Users turn this stem to set how fast air leaves a small actuator: openings from 0.03 to 0.14 mm² should spread over a little more than one turn, and the setting must survive vibration. Measured inward from the plug's outer face, it passes a 6 mm gland 3.9 deep (O-ring 4.2 x 1), a No. 10-56 thread from 3.9 to 6.7 and a 9 mm room, and closes a 1 mm orifice at 8.45, whose seat can slide 1 mm further in. An air fitting 6 mm across stands beside it, 6.7 mm from its axis; at 6.9 bar it must not be possible to unscrew the stem completely from outside, and 1,200 are needed a year.

Brass C360 turns cleanly to a fine taper and runs well in an aluminium thread. The taper loses 0.16 mm of diameter per mm. One turn of 0.454 mm therefore opens π/4 × (1 − 0.927²) = 0.11 mm², so 0.14 comes at one and a quarter turns.

It shuts while the hexagon is still 0.6 mm off the plug. Screwed further, the needle pushes the sliding seat along and cannot wedge. A thin nose leads the seat back on.

A circlip on the 4 mm neck stops the stem after 1.5 turns, with the taper still in the orifice. Two pockets in the thread hold nylon pellets that keep the setting.

The 5.94 mm land has a 4.4 mm groove, which squeezes the O-ring by 20%. The head is a 6.35 mm hexagon trimmed to 7.2 over its corners, 0.1 mm clear of the fitting, with a 1/8 inch key socket for use when a spanner cannot get in.

CAD program (CadQuery, mm):

```python
"""Needle stem, along z from under its hexagon, +z into the plug. When shut, z = 0 lies 0.6 mm outside the plug's face."""

from math import cos, radians, tan
import cadquery as cq

INCH = 25.4
DRILL_POINT = 118
NO_10_56 = (4.83, INCH / 56, 4.4)  # UNS
CLIP_ROOM_DEPTH = 6.7
SEAT_DEPTH = 8.45
SEAT_D = 1
STEM_AF = 6.35
STEM_CORNER_D = 7.2
STEM_HEX_L = 7.35
STEM_EDGE = 0.4
STEM_KEY = (3.175, 3, 3.2, 4)  # 1/8 inch hexagon socket and its depth, pilot drill and its depth
STEM_SHUT_GAP = 0.6  # to the plug's face; screwed further, the needle only pushes its seat along
STEM_TURNS = 1.5  # from shut until the clip lands, with the taper still in the seat
STEM_LAND_D = 5.94
STEM_LAND_L = 3.8
STEM_GROOVE = (2, 1.3, 4.4)  # from the hexagon, width, diameter
STEM_RELIEF = (4.2, 1.1)
STEM_THREAD_END = 7.6
STEM_NECK_D = 4
STEM_NECK_END = 8.8
CLIP = (0.4, 0.9, 2.2, 1.7, 0.8, 1)  # DIN 471 4 x 0.4: thickness, back, lug's height and width, gap, plier holes
CLIP_GROOVE = (3.8, 0.5)  # diameter, width
CLIP_Z = CLIP_ROOM_DEPTH + STEM_SHUT_GAP + STEM_TURNS * NO_10_56[1]
NEEDLE_TAPER = 0.16  # on the diameter, per mm: 0.11 mm2 a turn
NEEDLE_SHUT = SEAT_DEPTH + STEM_SHUT_GAP  # where the taper meets the seat
NEEDLE_END = 9.8
NEEDLE_TIP = (0.6, 10.1)  # diameter and end of the nose that leads the seat back on
PELLET_D = 2  # two opposed nylon pellets in the thread keep the setting
PELLET_Z = 6.1
PELLET_FLOOR = 1.45  # from the axis


def point_length(d):
    """Length of a twist drill's point."""
    return d / 2 / tan(radians(DRILL_POINT / 2))


def half_section(*corners):
    """Half of a round piece's section, from (diameter, z) corners."""
    return cq.Workplane("XZ").polyline([(d / 2, z) for d, z in corners]).close()


def drilling(at, along, d, depth, clear=0):
    """The room that a twist drill leaves, full size from `clear` before `at` to `depth` beyond it."""
    room = half_section((0, -clear), (d, -clear), (d, depth), (0, depth + point_length(d))).revolve()
    return cq.Workplane(obj=room.val().moved(cq.Plane(at, normal=along).location))


def needle_d(z):
    return SEAT_D - NEEDLE_TAPER * (z - NEEDLE_SHUT)


end = -STEM_HEX_L
groove_z, groove_w, groove_d = STEM_GROOVE
relief_d, relief_w = STEM_RELIEF
clip_d, clip_w = CLIP_GROOVE
clip_end = CLIP_Z + CLIP[0]
key, key_depth, pilot_d, pilot_depth = STEM_KEY
thread_d = NO_10_56[0]
stem = half_section(
    (0, end), (STEM_CORNER_D - 2 * STEM_EDGE, end), (STEM_CORNER_D, end + STEM_EDGE), (STEM_CORNER_D, 0), (STEM_LAND_D, 0),
    (STEM_LAND_D, groove_z), (groove_d, groove_z), (groove_d, groove_z + groove_w), (STEM_LAND_D, groove_z + groove_w),
    (STEM_LAND_D, STEM_LAND_L), (relief_d, STEM_LAND_L), (relief_d, STEM_LAND_L + relief_w), (thread_d, STEM_LAND_L + relief_w),
    (thread_d, STEM_THREAD_END - (thread_d - STEM_NECK_D) / 2), (STEM_NECK_D, STEM_THREAD_END),
    (STEM_NECK_D, clip_end - clip_w), (clip_d, clip_end - clip_w), (clip_d, clip_end), (STEM_NECK_D, clip_end), (STEM_NECK_D, STEM_NECK_END),
    (needle_d(STEM_NECK_END), STEM_NECK_END), (needle_d(NEEDLE_END), NEEDLE_END), NEEDLE_TIP, (0, NEEDLE_TIP[1])).revolve()
stem = stem.cut(cq.Workplane("XY").circle(STEM_CORNER_D).polygon(6, STEM_AF / cos(radians(30))).extrude(end))

# key socket, for setting the speed with the fitting in place
stem = stem.cut(drilling((0, 0, end), (0, 0, 1), pilot_d, pilot_depth))
stem = stem.cut(cq.Workplane("XY", origin=(0, 0, end)).polygon(6, key / cos(radians(30))).extrude(key_depth))

# pockets for the locking pellets
for way in (1, -1):
    stem = stem.cut(
        cq.Workplane("YZ", origin=(way * PELLET_FLOOR, 0, PELLET_Z)).circle(PELLET_D / 2).extrude(way * PELLET_D))

result = stem
```
